A shallow plastic pan catches drips above a robot's electronics. Four square legs pass through its floor. At each leg we need a piece that keeps the pan's water out of the hole and hangs the pan on the leg.

Zero is the top of the pan's floor.
- Pan: ABS, with its rim at 17.4 mm. The hole is 21.6 mm square.
- Leg: aluminium profile, 20 mm square, with a 6 mm slot down the middle of each face that takes M4 slot nuts. Its outer face lies 10.5 mm from the hole's centre, and is the only one that a screwdriver reaches.
- Above, the space is free up to 130 mm.

Full to the rim, the pan weighs about 11 N; reckon with 10 N per leg for jolts. The water carries mild disinfectant. 1,200 a year.

Water must find the pan's rim before it finds the leg. A square collar standing on the floor does that if its top and its screw hole both lie above 17.4 mm.

I saw it from 25 × 25 × 2 mm PVC tube, a stock size that resists the liquid. The inside is 21 mm, so it slides over the 20 mm leg and can lie flat against the outer face. Outside it overlaps the 21.6 mm hole by 1.7 mm all round, which is the land for a sealing bond to the ABS floor.

The length is 32 mm. One 4.5 mm hole, 25.4 mm up in a single wall, takes an M4 screw into the leg's slot. The hole's lower edge is at 23.1 mm, 5.7 above the rim, so even a blocked pan cannot leak through it. A 10 N load is nothing for one screw. Saw and drill jig are the only tools.

The part in CadQuery (millimetres):

```python
"""Pan sleeve."""

import cadquery as cq

PAN_Z = 312
PAN_WALL = 2.6
LEG_SLEEVE = (25, 2, 32)
PAN_SCREW_Z = 340
PAN_FLOOR = PAN_Z + PAN_WALL


def make_pan_sleeve():
    size, wall, length = LEG_SLEEVE
    sleeve = (
        cq.Workplane("XY")
        .rect(size, size)
        .rect(size - 2 * wall, size - 2 * wall)
        .extrude(length)
    )
    screw_hole = (
        cq.Workplane("XZ", origin=(0, size / 2, PAN_SCREW_Z - PAN_FLOOR))
        .circle(2.25)
        .extrude(1.5 * wall, both=True)
    )
    return sleeve.cut(screw_hole)


result = make_pan_sleeve()
```
